- Top plate of a small tracked robot base. It joins the two side plates and carries the user's 7 kg (69 N), plus boards and brackets on M3 screws.
- Datum: centre of the plate's underside; x rearward, y across.
- Side plates: flat tabs touch the underside at |x| 22.5 to 70, |y| 60 to 73. M3 screws at (±59.5, ±70).
- Two lamps at the front, 62 mm apart, facing forward and slightly up: M10 stem, 18 mm flange, nut behind.
- One standard servo: 40 x 20 mm body, screws 48 x 10. One micro servo: 22 x 11.8 mm body, screws 29 apart. Both hang through the plate.
- Two motors lie across the vehicle below, from x = -52 to -15, their tops 17.5 mm under the plate.
- The tracks start at |y| = 90.5.
- Dry use; the whole base must stay light. 2,000 a year.

The plate spans 140 mm between screw rows and is full of openings. Across the middle about 119 mm of metal remains, so 69 N gives 69 x 140/4 / (119 x 2.5²/6) = 19 MPa in 2.5 mm sheet. 5052-H32 yields at 193 MPa, which leaves room for peaks at the corners, and it bends without cracking.

Laser cutting suits this many holes at 2,000 a year. The plate is 187 x 153 mm, which covers the tabs and stays clear of the tracks. The standard servo's opening is centred at x = 7.5 and the micro servo's at -72.5, one on each side of the motors, where a hanging body has room.

The lamps need a face of their own, so a 113 mm wide panel is bent down 70° at the front and aims them 20° up. Round-ended reliefs 6 mm wide free its edges from the deck, so the bend doesn't tear there. Black anodising finishes it.

The model, in CadQuery:

```python
"""Deck."""

import math

import cadquery as cq

DECK_T = 2.5
DECK_L, DECK_W, DECK_CORNER = 187, 153, 10
DECK_SCREW_X, DECK_SCREW_Y = 59.5, 70
SPARE_SCREW_X = 31
M3_HOLE = 3.2
BOARD_HOLE = 2.5
PANEL_W, PANEL_L, PANEL_CORNER = 113, 25.5, 10
PANEL_ROOT_X, PANEL_BEND, PANEL_RADIUS = -92, 70, 4
RELIEF_W, RELIEF_END_X = 6, -90  # wide and round, for the panel draws the payload's moment through its root
LAMP_Y, LAMP_DROP, LAMP_HOLE = 31, 11, 10.2
QUARTER_HOLES = [(85.5, 67), (DECK_SCREW_X, DECK_SCREW_Y), (SPARE_SCREW_X, DECK_SCREW_Y), (10, DECK_SCREW_Y),
                 (DECK_SCREW_X, 46), (SPARE_SCREW_X, 46), (53, 65), (38, 65), (53, 51), (38, 51)]
PAIRED_HOLES = {M3_HOLE: [(-75.5, 42.5), (-16, 42.5), (54.5, 7), (25.5, 0), (50, 0), (59.5, 0)],
                BOARD_HOLE: [(-60.5, 21.5), (-15.5, 21.5), (27, 10.5), (40.5, 10.5), (40.5, 0), (33.5, 3.5), (33.5, 10.5), (33.5, 17.5)],
                7: [(-69, 32)], 8: [(-45.5, 37.5)], 12: [(71, 0)], 14.5: [(0, 45)]}
SINGLE_HOLES = [(-60.5, 27), (-15.5, 27), (-48.5, 20), (-22, 20), (-37.5, -11), (-56, -24.5), (-36.5, -24.5), (-29.5, -24.5), (-22, -24.5)]
SLOT_W = 3.2
QUARTER_SLOTS = [((84, 54), (72, 66)), ((85.5, -41), (85.5, 41))]
PAIRED_SLOTS = [((-9, 59.5), (9, 59.5)), ((21, 34), (39, 34)), ((-44.5, -14), (-44.5, 14))]
SERVO_X, SERVO_OPENING, SERVO_SCREWS = 7.5, (20.5, 41), (10, 48)  # standard-size hobby servo
MICRO_X, MICRO_OPENING, MICRO_SCREWS = -72.5, (12, 25), 29  # 9 g micro servo
OPENING_CORNER = 1


def deck_holes():
    """Diameter: places."""
    holes = {d: {(x, s * y) for x, y in at for s in (-1, 1)} for d, at in PAIRED_HOLES.items()}
    holes[M3_HOLE] |= {(r * x, s * y) for x, y in QUARTER_HOLES for r in (-1, 1) for s in (-1, 1)}
    holes[BOARD_HOLE] |= set(SINGLE_HOLES)
    return {d: sorted(at) for d, at in holes.items()}


def rounded_plate(x, length, width, corner):
    """A plate of the deck's thickness, centred on (x, 0)."""
    return (
        cq.Workplane("XY", origin=(x, 0, 0))
        .box(length, width, DECK_T, centered=(True, True, False))
        .edges("|Z")
        .fillet(corner)
    )


def flat_deck():
    """The flat of the deck, up to the root of the lamp panel."""
    slots = [(ends, r, s) for ends in QUARTER_SLOTS for r in (-1, 1) for s in (-1, 1)] + [(ends, 1, s) for ends in PAIRED_SLOTS for s in (-1, 1)]
    flat = rounded_plate(0, DECK_L, DECK_W, DECK_CORNER)
    flat = flat.cut(
        cq.Workplane("XY")
        .moveTo(PANEL_ROOT_X - DECK_CORNER / 2, 0)
        .rect(DECK_CORNER, PANEL_W + RELIEF_W)
        .extrude(DECK_T)
    )
    flat = flat.cut(
        cq.Workplane("XY")
        .pushPoints([(RELIEF_END_X - DECK_CORNER / 2, s * (PANEL_W + RELIEF_W) / 2) for s in (-1, 1)])
        .slot2D(DECK_CORNER, RELIEF_W)
        .extrude(DECK_T)
    )
    for d, places in deck_holes().items():
        flat = flat.cut(cq.Workplane("XY").pushPoints(places).circle(d / 2).extrude(DECK_T))
    for (ax, ay), (bx, by) in sorted({tuple(sorted((r * x, s * y) for x, y in ends)) for ends, r, s in slots}):
        flat = flat.cut(
            cq.Workplane("XY")
            .moveTo((ax + bx) / 2, (ay + by) / 2)
            .slot2D(math.hypot(bx - ax, by - ay) + SLOT_W, SLOT_W, math.degrees(math.atan2(by - ay, bx - ax)))
            .extrude(DECK_T)
        )
    flat = flat.cut(rounded_plate(SERVO_X, *SERVO_OPENING, OPENING_CORNER))
    flat = flat.cut(
        cq.Workplane("XY")
        .pushPoints([(SERVO_X + s * SERVO_SCREWS[0] / 2, 0) for s in (-1, 1)])
        .slot2D(SERVO_SCREWS[1] + M3_HOLE, M3_HOLE, 90)
        .extrude(DECK_T)
    )
    flat = flat.cut(rounded_plate(MICRO_X, *MICRO_OPENING, OPENING_CORNER))
    return flat.cut(
        cq.Workplane("XY")
        .moveTo(MICRO_X, 0)
        .slot2D(MICRO_SCREWS + BOARD_HOLE, BOARD_HOLE, 90)
        .extrude(DECK_T)
    )


def lamp_panel():
    """The lamp panel, running toward -x from its root, turned down to the end of its bend."""
    panel = (
        cq.Workplane("XY", origin=(PANEL_ROOT_X - PANEL_L, 0, 0))
        .box(PANEL_L, PANEL_W, DECK_T, centered=(False, True, False))
        .edges("|Z and <X")
        .fillet(PANEL_CORNER)
    )
    lamps = (
        cq.Workplane("XY")
        .pushPoints([(PANEL_ROOT_X - LAMP_DROP, -LAMP_Y), (PANEL_ROOT_X - LAMP_DROP, LAMP_Y)])
        .circle(LAMP_HOLE / 2)
        .extrude(DECK_T)
    )
    return panel.cut(lamps).rotate(
        (PANEL_ROOT_X, 0, -PANEL_RADIUS), (PANEL_ROOT_X, -1, -PANEL_RADIUS), PANEL_BEND
    )


bend = (
    cq.Workplane("YZ", origin=(PANEL_ROOT_X, 0, 0))
    .moveTo(0, DECK_T / 2)
    .rect(PANEL_W, DECK_T)
    .revolve(PANEL_BEND, (0, -PANEL_RADIUS), (-1, -PANEL_RADIUS))
)

result = flat_deck().union(bend).union(lamp_panel())
```
